Job: seal a hatch in the steel deck of a vehicle hull against rain, mud and short flooding. The cover comes off for service and must seal again.

Measured from the hatch's centre, the opening is 600 x 374 mm with 10 mm corners. The cover is 2 mm aluminium sheet; its edges are turned up, with their outer faces 324 mm and 211 mm out. Twelve M6 screws hold it, evenly spaced round a rectangle of 624 x 398 mm, four to each side counting corners. Each passes a steel spacer 10 mm across and 3.5 mm high, which sets the gap between deck and cover. The screws go into closed-end nuts pressed into the deck from below, so no water gets into the hull through their threads.

The seal must stay on the deck when the cover is lifted. We need 200 a year.

The spacers fix the gap at 3.5 mm, so what I choose is how much the seal is squeezed. Thin sheet between screws up to 208 mm apart can't press hard rubber flat, so I use soft closed-cell foam, 5 mm thick. It closes by 1.5 mm, or 30%, which leaves some reserve where the cover bows. One side is self-adhesive and stays on the deck.

The frame measures 644 x 418 mm outside and follows the hatch inside, which makes a band 22 mm wide. The spacers' holes are 10.5 mm. At each, at least 6.7 mm of foam remains towards the hatch, so water that comes down a screw still meets a seal.

I cut it in one piece, because a joint in a corner would be the first place to leak. The laser cuts it straight from sheet, and 200 a year don't pay for a die.

The model, in CadQuery:

```python
"""End gasket."""

import cadquery as cq

SHEET_T = 2
HATCH_W = 600
END_HATCH_L = 374
COVER_LAP = 24
FOAM_T = 5
SPACER_D = 10


def edge_holes(w, l, across, along):
    """Evenly spaced places round a rectangle."""
    return [(w * (i / (across - 1) - 0.5), l * (j / (along - 1) - 0.5)) for i in range(across)
            for j in range(along) if i in (0, across - 1) or j in (0, along - 1)]


END_COVER_HOLES = edge_holes(HATCH_W + COVER_LAP, END_HATCH_L + COVER_LAP, 4, 4)


def hatch_gasket(length, holes):
    lap = 2 * (COVER_LAP - SHEET_T)
    window = cq.Workplane("XY").rect(HATCH_W, length).extrude(FOAM_T).edges("|Z").fillet(10)
    return (
        cq.Workplane("XY")
        .rect(HATCH_W + lap, length + lap)
        .extrude(FOAM_T)
        .edges("|Z")
        .fillet(6)
        .cut(window)
        .cut(cq.Workplane("XY").pushPoints(holes).circle((SPACER_D + 0.5) / 2).extrude(FOAM_T))
    )


result = hatch_gasket(END_HATCH_L, END_COVER_HOLES)
```
